Two of these connect the water hoses to the brazed plate evaporator of a laboratory chiller, so 600 are needed a year. Each starts in a 14 mm hole through the evaporator's 3 mm stainless cover, which goes through a vacuum furnace with its plates, and ends in a rubber hose of 10 mm bore and 16 mm outside diameter, held by a clip 8 mm wide; a 10 mm layer of foam will lie on the cover, and hose and clip must stay clear of it. It carries up to 6.4 l/min of deionised water, which may touch no copper or brass, at up to 11 bar.

The stub has to survive the furnace and leave the water clean, so I turn it from 316 bar and braze it in with the plates. That saves a thread and a seal. All of it can be cut in one chucking.

A 13.9 mm pilot centres it in the 14 mm hole and, at 3 mm long, ends flush with the cover's inner face. The 20 mm collar gives a brazed ring 3 mm wide round the hole. Its length of 12 mm carries the hose 2 mm clear of the foam.

The barb is 10 mm across and 22 mm long. Its two teeth stand 0.5 mm high, sloped toward the tip so that the hose slides on, and steep behind. The first 13 mm are plain, which leaves room for the clip behind the teeth. At 11 bar the water pushes the hose off with 1.1 × 78.5 mm² = 86 N.

A 7.5 mm bore leaves 1.25 mm of wall, and the water runs at 107 ml/s / 44 mm² = 2.4 m/s.

The part in FreeCAD (millimetres):

```python
"""Water stub."""

import FreeCAD as App
import Part
from FreeCAD import Vector

BREAK = 0.3
LEAD_IN = 0.5
BRAZE_PLAY = 0.1
PLATE_PORT_D = 14
COVER_SHEET = 3
STUB_D = 20
STUB_SHOULDER = 12
BARB_D = 10
BARB_BORE = 7.5
BARB_LENGTH = 22
BARB_TEETH = 2
BARB_PITCH = 4.5
BARB_RISE = 0.5


def bore(d, start, end):
    return Part.makeCylinder(d / 2, end - start, Vector(0, 0, start))


def turned(*profile):
    """A profile of (r, z), revolved about z."""
    points = [Vector(r, 0, z) for r, z in (*profile, profile[0])]
    return Part.Face(Part.makePolygon(points)).revolve(Vector(0, 0, 0), Vector(0, 0, 1), 360)


def pilot(d, length):
    """A spigot under a shoulder, with a lead-in."""
    return turned((0, -length), (d / 2 - LEAD_IN, -length), (d / 2, LEAD_IN - length), (d / 2, 0), (0, 0))


def collar(d, start, end):
    """A cylinder whose edge at end is broken."""
    return turned((0, start), (d / 2, start), (d / 2, end - BREAK), (d / 2 - BREAK, end), (0, end))


def barb():
    """A spigot for 10 mm hose, from its root along z; the clip sits behind its teeth."""
    r, end = BARB_D / 2, BARB_LENGTH
    roots = [end - k * BARB_PITCH for k in range(BARB_TEETH, 0, -1)]
    teeth = [point for z in roots for point in ((r, z), (r + BARB_RISE, z + BARB_RISE), (r + BARB_RISE, z + 2 * BARB_RISE))]
    return turned((0, 0), (r, 0), *teeth, (r - BREAK, end), (0, end))


part = pilot(PLATE_PORT_D - BRAZE_PLAY, COVER_SHEET)
part = part.fuse(collar(STUB_D, 0, STUB_SHOULDER))
part = part.fuse(barb().translated(Vector(0, 0, STUB_SHOULDER)))
part = part.cut(bore(BARB_BORE, -COVER_SHEET, STUB_SHOULDER + BARB_LENGTH))

result = part.removeSplitter()
Part.show(result)
```
